Two gas separators of an electrolyser stand on a steel frame, with the lye pump and filter beneath. This part ties the frame's feet together on a concrete plinth. Positions are in mm from the middle between the legs.

- Four legs, 140 square, are welded on at (±700, ±1,090). They carry 6.7 t in all.
- Braces, 80 square, are welded on at (−1,140, ±1,090), (990, ±1,090) and (700, ±650).
- M12 bolts hold the pump at (±155, 690), and the filter at (−1,070, −650) and (−730, −650). Nothing is accessible from below.
- Anchor screws, 16 thick: (±450, ±1,170).
- Concrete rims, 35 high, rise from the plinth: 180 square at (−410, 0), 120 at (−200, 70), 160 at (0, −350).
- The top lies 40 above the plinth, level with the stack's sills, which end at x −1,190.
- Lye may drip on it.
- 20 a year.

One plate of S235, 2,230 × 2,460 × 40, gives all the feet a common level. It is profile-cut, drilled and painted.

It starts where the sills end, and reaches 8 beyond the braces' feet at the other end, room for a weld.

Three openings, 1,440 long and 220, 330 and 400 wide, have corners of R30. Two of them clear the concrete rims, by at least 10. Together they save 1.44 × 0.95 m² × 0.04 m × 7,850 kg/m³ = 430 kg.

The holes for pump and filter are tapped M12, since no nut can be reached under a plate that lies on concrete. The pump's and the filter's bolts lie in uncut plate. Four holes of Ø18 pass the anchors.

The brace at (700, −650) sets the edge of the middle opening. Its foot ends at y −606, and the opening starts at −590, which leaves 16 beside the brace for a weld all round. An opening from y −620 would save 14 kg more, but the brace would overhang it by 14, and its weld couldn't run all round on the plate.

The model, in build123d:

```python
"""Stand base."""

from build123d import *

Z = Vector(0, 0, 1)
DN80 = (88.9, 5, 140)
STACK_PLINTH = (1310, 14020, 5230, 7970, 640)  # x0, x1, y0, y1, top
ANCHOR_CLEAR = 18
AXIS_Y = 6600
SILL_X1 = 11560
SILL_OUTER = 1230
SILL_T = 40
SILL_Z = STACK_PLINTH[4]
SILL_TOP = SILL_Z + SILL_T
SEP_X = 12750
STAND_X1 = 13790
STAND_ANCHORS = [(x, y) for x in (-450, 450) for y in (-1170, 1170)]
LYE_PUMP = (160, 260, 400, 290, DN80)  # axis height, motor diameter and length, volute diameter, ports
LYE_PUMP_AT = (SEP_X, 6900, SILL_TOP)
FILTER_AT = (11850, 5950)
FILTER_D = 260
ON_BASE = (Align.CENTER, Align.CENTER, Align.MIN)


def at(origin, z=Z, x=None):
    """The place of a piece whose own z and x axes point along z and x."""
    return Plane(origin=origin, x_dir=x, z_dir=z).location


def cuboid(x0, x1, y0, y1, z0, z1, mode=Mode.ADD):
    with Locations(((x0 + x1) / 2, (y0 + y1) / 2, (z0 + z1) / 2)):
        Box(abs(x1 - x0), abs(y1 - y0), abs(z1 - z0), mode=mode)


def boss(start, way, length, d, mode=Mode.ADD):
    with Locations(at(start, way)):
        Cylinder(d / 2, length, align=ON_BASE, mode=mode)


def bore(start, way, length, d):
    boss(start, way, length, d, Mode.SUBTRACT)


def drill(holes, z, depth):
    """Upright holes (x, y, d) from z upward."""
    for x, y, d in holes:
        bore((x, y, z), Z, depth, d)


def lye_pump_bolts():
    return [(LYE_PUMP_AT[0] + y, LYE_PUMP_AT[1] - x) for x, y in pump_feet(LYE_PUMP)]


def filter_bolts():
    return [(FILTER_AT[0] + s * (FILTER_D / 2 + 40), FILTER_AT[1]) for s in (-1, 1)]


def pump_feet(size):
    _, motor_d, motor_l, _, _ = size
    return [(-190 - motor_l / 2, s * (motor_d / 2 + 25)) for s in (-1, 1)]


with BuildPart() as part:
    cuboid(SILL_X1 - SEP_X, STAND_X1 - SEP_X, -SILL_OUTER, SILL_OUTER, 0, SILL_T)
    with BuildSketch():
        for y0, y1 in ((-1000, -780), (-590, -260), (-200, 200)):  # the middle one leaves room for a brace's weld
            with Locations((180, (y0 + y1) / 2)):
                RectangleRounded(1440, y1 - y0, 30)
    extrude(amount=SILL_T, mode=Mode.SUBTRACT)
    drill([(x, y, ANCHOR_CLEAR) for x, y in STAND_ANCHORS], 0, SILL_T)
    drill([(x - SEP_X, y - AXIS_Y, 12) for x, y in lye_pump_bolts() + filter_bolts()], 0, SILL_T)

result = part.part
```
